- Shell of an operator's control box, carried at standing height on the end of a horizontal arm.
- Arm: steel box tube, 100 mm wide and 50 mm high, its underside 835 mm above the floor. It meets the box's rear face square.
- The control panel faces up, 910 mm above the floor.
- Five 22 mm panel controls in a row, for 22.3 mm holes: an emergency stop in the middle, with a guard 50 mm across at the panel and 58 mm higher up, and bezels of 29.5 mm on the others. Contacts reach 47 mm below the panel and are 30 mm wide and 40 mm deep.
- The cable comes through the arm's centre; its bush needs a 24 mm hole.
- Separate pieces close the ends and the underside.
- Someone leaning on it pushes 200 N toward the arm.
- Quantity: 120 a year.

One 2 mm S235 sheet, laser cut and bent three times, makes the front, the top and the rear. At 120 a year that needs no tool, and steel welds straight to the arm.

The section is 75 mm high and 97 mm deep. The height follows from the panel level and leaves 28 mm under the contacts for wires and the lid. The rear stands upright over the arm's 50 mm, then leans forward at 45° to the top.

The holes are 65 mm apart, which leaves 21 mm for fingers between the stop's guard and the next bezel. Their row lies 60 mm from the rear, so the guard's foot sits wholly on the flat part of the top. A length of 336 mm puts 38 mm beyond the outer holes' centres, enough for the contacts and the end pieces.

The 24 mm cable hole is centred 25 mm up, on the arm's axis. The underside stays open, so each control can be tightened from below.

The part in build123d (millimetres):

```python
"""Button box. z = 0 is its underside, 835 mm above the floor; y = 0 is its rear face, and the front faces -y."""

import functools
import math
from build123d import *

POST = (100, 50, 3, 6)
POST_EYE = 24
BOX_L = 336
BOX_T = 2
BOX_R = 2
BOX_EYE = (POST_EYE, POST[1] / 2)
BOX_SECTION = [(0, 0), (0, 50), (-25, 75), (-97, 75), (-97, 0)]
BUTTON_Y = -60
BUTTON_PITCH = 65
BUTTON_HOLE = 22.3


def frame(origin, x, z):
    return Plane(origin, x_dir=x, z_dir=z).location


def broken(points):
    """A turned outline of (diameter, z); a third number chamfers that corner, a fourth is the radius of an arc that leads to it."""
    out = []
    for before, (d, z, *more), after in zip(points[-1:] + points, points, points[1:] + points[:1]):
        if more and more[0]:
            for other in (before, after):
                run = math.hypot((other[0] - d) / 2, other[1] - z)
                out.append((d + (other[0] - d) * more[0] / run, z + (other[1] - z) * more[0] / run, 0))
        else:
            out.append((d, z, more[1] if len(more) > 1 else 0))
    return out


def lathe_sketch(points):
    points = broken(points)
    with BuildSketch(Plane.XZ) as sketch:
        with BuildLine():
            for (d0, z0, _), (d1, z1, radius) in zip(points[-1:] + points, points):
                RadiusArc((d0 / 2, z0), (d1 / 2, z1), radius) if radius else Line((d0 / 2, z0), (d1 / 2, z1))
        make_face()
    return sketch.sketch


def turned(points):
    with BuildPart() as part:
        revolve(lathe_sketch(points), Axis.Z)
    return part.part


def ring(bore, outside, z0, z1):
    return turned([(bore, z0), (outside, z0), (outside, z1), (bore, z1)])


@functools.cache
def bored(d, depth):
    """A hole that runs down from z = 0."""
    return ring(0, d, -depth, 0)


def on(points, z=0, flip=False):
    """Places on a level; flip turns them to face down."""
    return [Pos(x, y, z) * Rot(180 * flip, 0, 0) for x, y in points]


def each(tool, places):
    return [place * tool for place in places]


BUTTONS = [(BUTTON_PITCH * k, BUTTON_Y) for k in range(-2, 3)]


def box_section(inset, bottom):
    """The button box across its length, inset from its outside."""
    (_, (_, knee), (shoulder, top), (front, _), _), lean = BOX_SECTION, inset * math.tan(math.radians(22.5))
    with BuildSketch(Plane.YZ) as section:
        Polygon((-inset, bottom), (-inset, knee - lean), (shoulder - lean, top - inset), (front + inset, top - inset), (front + inset, bottom), align=None)
        fillet([v for v in section.vertices() if v.Y > bottom + 1], BOX_R + BOX_T - inset)
    return section.sketch


with BuildPart() as box:
    extrude(box_section(0, 0), BOX_L / 2, both=True)
    extrude(box_section(BOX_T, 0), BOX_L / 2, both=True, mode=Mode.SUBTRACT)
    add(each(bored(BUTTON_HOLE, BOX_T), on(BUTTONS, BOX_SECTION[2][1])), mode=Mode.SUBTRACT)
    add(frame((0, 0, BOX_EYE[1]), (1, 0, 0), (0, 1, 0)) * bored(BOX_EYE[0], BOX_T), mode=Mode.SUBTRACT)

result = box.part
```
